Two operator consoles sit side by side behind the front wall of a wet bench. Each is a box of welded polypropylene plates. This part is the box's side toward the other console, and one design must serve both hands: 24 a year.

Take the lower front corner as datum, where the front wall's inner face meets the top of the console's floor. The box's back is 190 behind it and its roof 385 above. A cable pipe of 40 mm outside diameter crosses to the other console, 140 back and 60 up.

A magnetic catch holds the hinged front panel with 50 N, pulling along the cheek's face. Its two M4 screws sit 69.6 back and 279.5 up, and 85.2 back and 313.1 up; they reach 9 mm into the cheek. The panel swings past 2 mm from the inner face.

Inside are electrics. Outside is the sump's air, with acid fumes and splashes.

This is a wall between electrics and acid fumes, so it has to close the box on every edge. A flat PP plate of 190 x 385 fills the space between front wall, back, floor and roof, and welds to them as the same material.

It is 10 mm thick, which gives the catch's screws their full 9 mm of thread. The catch's 50 N is 25 N a screw; on 4 x 9 mm of plastic that is 0.7 MPa, so no metal inserts are needed.

The 40 mm hole takes the cable pipe at its outside diameter, ready for a seam round it. The two M4 holes follow the closed panel's slope, 25° from upright, so that the catch lies parallel to the panel.

All holes go right through. The catch can then sit on either face, and the same plate serves the left and the right console. The inner face stays flat, as the panel passes only 2 mm away.

Left open, the two M4 holes would breach the wall: the screws end 1 mm short of the outer face, so acid fumes would reach them and could creep along the threads to the electrics. A PP disc of 15 x 3 is therefore welded all round over each hole, on the face away from the catch. That face differs between the left and the right console, so the discs are separate pieces, and the model is the plate without them.

The plate is routed, and then tapped for the catch. Its two discs are welded on after that, before the plate goes into the box.

The model, in CadQuery:

```python
"""Inner cheek. x runs toward the front and y up; the datum, the lower front corner, lies at x = -10, y = 500."""

import math

import cadquery as cq

WALL = 10
FRONT = -WALL
KNEE_Z = 655
LINTEL_Z = 885
LEAN = 25
CONSOLE_X, CONSOLE_FLOOR_Z = -200, 500
CATCH, CATCH_V, CATCH_HOLES = (46, 15, 14), 165, [(-18.5, 0), (18.5, 0)]
STRIKE = (12, 46, 2)
CONDUIT_D = 40
LINK_AT = (-150, 560)

SLOPE = cq.Plane(
    origin=(0, 0, 0),
    xDir=(0, 1, 0),
    normal=(math.cos(math.radians(LEAN)), 0, math.sin(math.radians(LEAN))),
)
CATCH_BACK = -WALL - STRIKE[2] - CATCH[1] / 2

# Right through, for a catch on either face; after tapping, a PP disc of 15 x 3 is welded over each hole on the other face.
holes = [SLOPE.toWorldCoords((0, CATCH_V + v, CATCH_BACK)) for v, _ in CATCH_HOLES]

result = (
    cq.Workplane("XY")
    .moveTo((CONSOLE_X + FRONT) / 2, (CONSOLE_FLOOR_Z + LINTEL_Z) / 2)
    .rect(FRONT - CONSOLE_X, LINTEL_Z - CONSOLE_FLOOR_Z)
    .pushPoints([LINK_AT])
    .circle(CONDUIT_D / 2)
    .pushPoints([(hole.x, KNEE_Z + hole.z) for hole in holes])
    .circle(4 / 2)
    .extrude(WALL)
)
```
